- The plain bearing on the undriven side of a small camera mast. The mast's sheet leg swings on it through 117° at up to 90° a second.
- Datum: the face of a fixed M3 nut, 6.3 mm across, on which it stands.
- The leg lies against that face. It is 2.0 mm thick, 2.14 over its paint, and has a reamed 5.0 mm hole.
- An M3 socket-head screw, head 5.5 across, passes through into the nut and is done up tight. The leg must still turn freely and must not slip off.
- Load: about 50 N across the axis, when the unpowered mast rests on its stop.
- Dust and damp, no regular oiling. Yearly need: 100.

A tight screw and a free leg call for a sleeve longer than the leg is thick. The journal is 2.6 mm long against 2.14 mm, so the screw clamps the bush to the nut and leaves the leg 0.46 mm of float.

The journal is 4.94 mm across, 0.06 mm under the leg's hole. An 8 x 1.8 mm flange keeps the leg on and gives the screw's head a full seat. The bore is 3.1 mm, and a 0.2 mm chamfer leads the bush into the leg.

At 50 N the bearing pressure is 50 / (4.94 x 2) = 5 MPa, light enough for brass running dry on aluminium. C360 cuts cleanly, so the bush is turned, drilled and parted off bar in one go.

CAD program (build123d, mm):

```python
"""Pivot bush."""

from build123d import *

MAST_PIVOT_D = 5
PIVOT_BUSH = dict(bore=3.1, d=MAST_PIVOT_D - 0.06, length=2.6, flange=8, t=1.8)


def outline(*corners):
    """A closed sketch through corners (u, v) or (u, v, radius)."""
    with BuildSketch() as sketch:
        points = [c[:2] for c in corners]
        area = sum(a[0] * b[1] - b[0] * a[1] for a, b in zip(points, points[1:] + points[:1]))
        Polygon(*(points if area > 0 else points[::-1]), align=None)
        for corner in corners:
            if len(corner) > 2:
                fillet(sketch.vertices().sort_by_distance(corner[:2])[0], corner[2])
    return sketch.sketch


def turned(*profile, mode=Mode.ADD, at=Location()):
    """Revolves a profile of (radius, z) about the z axis."""
    revolve(at * (Plane.XZ * outline(*profile)), axis=Axis.Z.located(at), mode=mode)


b = PIVOT_BUSH
with BuildPart() as bush:
    turned((b["bore"] / 2, 0), (b["d"] / 2 - 0.2, 0), (b["d"] / 2, 0.2), (b["d"] / 2, b["length"]), (b["flange"] / 2, b["length"]), (b["flange"] / 2, b["length"] + b["t"]), (b["bore"] / 2, b["length"] + b["t"]))

result = bush.part
```
